This gear turns one axis of a water cannon at 15 degrees per second, 58 times slower than its hardened, single-start, right-handed worm of module 2 and 28 mm pitch diameter, whose axis passes 72 mm away. It sits on a 90 mm shaft with an 8 mm key that stands 2.5 mm proud, clamped between a bearing's inner ring, 101 mm across its face, at 19 mm on one side of the worm's plane and a limit ring at 10.5 mm on the other. It goes in through a 125 mm bore, works in grease at up to 70 N m, sees 107 N m when someone forces the handwheel at a stop, and is needed 200 times a year.

A worm slides along its teeth all the time, so against hardened steel I choose phosphor bronze. The blank is turned from cored bar, the keyway broached, and the 58 teeth hobbed with a copy of the worm, fed in radially. A straight-cut gear would touch the worm at points; this one has a throat of 12 mm radius and bears on lines.

At 107 N m the tooth force is 107 / 0.058 = 1.8 kN. The toothed rim is 13 mm wide and 122 across, so it still passes the 125 mm bore.

The hub is 29.5 mm long and fills the space between bearing and limit ring, because the clamping force runs through it. At 99 mm across it touches only the bearing's inner ring. That leaves 1.65 mm of hub over the middle of the keyway and 1.5 mm over its corners, thin, but under the rim there are 7.5 mm. The 90.1 mm bore slides over the shaft's bearing seat.

The part in FreeCAD (millimetres):

```python
"""Worm wheel. Throated, and hobbed with a copy of its worm, so that the teeth bear on lines: 250 MPa on two of them at 70 N m. A tooth gap faces -x."""

import FreeCAD as App
import Part
from FreeCAD import Vector
from math import atan, atan2, acos, cos, degrees, hypot, pi, radians, sin, sqrt, tan

KEYWAYS = {8: (3.5, 2.8), 12: (5, 3.3), 14: (5.5, 3.8)}  # a key's width: depth in the shaft and in the hub; 12 and 14 to DIN 6885, the 8 wide key is only 6 high, not the standard's 7
BEARING_Z = 19
SWIVEL_KEY = (8, 6, 28)
SWIVEL_SHIM = (90.1, 100, 1)
WORM_MODULE = 2
WORM_TEETH = 58
WORM_D = 28
WORM_WHEEL_W = 13
BACKLASH = 0.18
ROOT_ROUND = 0.1
WORM_WHEEL_BORE, WORM_WHEEL_D, WORM_WHEEL_HUB = 90.1, WORM_MODULE * (WORM_TEETH + 3), 99  # it slides over the bearings' seat
WORM_OFFSET = (WORM_MODULE * WORM_TEETH + WORM_D) / 2
WORM_THROAT = WORM_D / 2 - WORM_MODULE
LIMIT_T = 7.5


def polar(r, angle):
    return r * cos(radians(angle)), r * sin(radians(angle))


def profile(*corners):
    """The half section (radius, z) of a round piece."""
    points = [Vector(r, 0, z) for r, z in corners]
    return Part.Face(Part.makePolygon(points + points[:1]))


LIMIT_RING_Z = BEARING_Z - SWIVEL_SHIM[2] - LIMIT_T


def worm_wheel_blank():
    bore, hub, rim, half = WORM_WHEEL_BORE / 2, WORM_WHEEL_HUB / 2, WORM_WHEEL_D / 2, WORM_WHEEL_W / 2
    chamfer = 0.5
    section = profile(
        (bore, -BEARING_Z + chamfer), (bore + chamfer, -BEARING_Z),
        (hub, -BEARING_Z), (hub, -half), (rim, -half),
        (rim, half), (hub, half), (hub, LIMIT_RING_Z),
        (bore + chamfer, LIMIT_RING_Z), (bore, LIMIT_RING_Z - chamfer),
    )
    blank = section.revolve(Vector(0, 0, 0), Vector(0, 0, 1), 360)
    return blank.cut(Part.makeTorus(WORM_OFFSET, WORM_THROAT))


def worm_section(z):
    """At the height z the worm is a rack. Its pressure angle, the width of its tooth on the pitch line, and the wheel's root under it."""
    r = hypot(WORM_D / 2, z)
    slope = tan(radians(20))
    return atan(slope * WORM_D / 2 / r), pi * WORM_MODULE / 2 + BACKLASH - 2 * (r - WORM_D / 2) * slope, WORM_OFFSET - sqrt((WORM_D / 2 + 1.25 * WORM_MODULE) ** 2 - z ** 2)


def tooth_gap(z):
    """The gap that this rack rolls out of the wheel, at +x; the lead sets it aside, and makes one flank steeper than the other."""
    (angle, width, root), pitch_r, rise = worm_section(z), WORM_MODULE * WORM_TEETH / 2, WORM_MODULE / 2
    radii, flanks = (root + ROOT_ROUND, (root + WORM_WHEEL_D / 2) / 2, WORM_WHEEL_D / 2 + 0.3), []
    for s in (-1, 1):
        base = pitch_r * cos(atan(tan(angle) + s * rise * z / hypot(WORM_D / 2, z) ** 2))
        involute = lambda r: tan(acos(base / r)) - acos(base / r)
        turns = [rise * atan2(z, WORM_D / 2) / pitch_r + s * (width / 2 / pitch_r + involute(r) - involute(pitch_r)) for r in radii]
        flanks.append([Vector(*polar(r, degrees(turn)), z) for r, turn in zip(radii, turns)][::-s])
    (up, down), floor = flanks, Vector(*polar(root, degrees(rise * atan2(z, WORM_D / 2) / pitch_r)), z)
    return Part.Wire([
        Part.Arc(*up).toShape(),
        Part.LineSegment(up[2], down[0]).toShape(),
        Part.Arc(*down).toShape(),
        Part.Arc(down[2], floor, up[0]).toShape(),
    ])


gap = Part.makeLoft([tooth_gap((WORM_WHEEL_W / 2 + 0.5) * k / 3) for k in range(-3, 4)], True, False, False, 8)
gaps = [gap.rotated(Vector(0, 0, 0), Vector(0, 0, 1), 360 * k / WORM_TEETH) for k in range(WORM_TEETH)]
gear = worm_wheel_blank().cut(gaps)
keyway = Part.makeBox(
    WORM_WHEEL_BORE / 2 + KEYWAYS[SWIVEL_KEY[0]][1], SWIVEL_KEY[0], 2 * BEARING_Z,
    Vector(0, -SWIVEL_KEY[0] / 2, -BEARING_Z),
)
gear = gear.cut(keyway)

result = gear
Part.show(result)
```
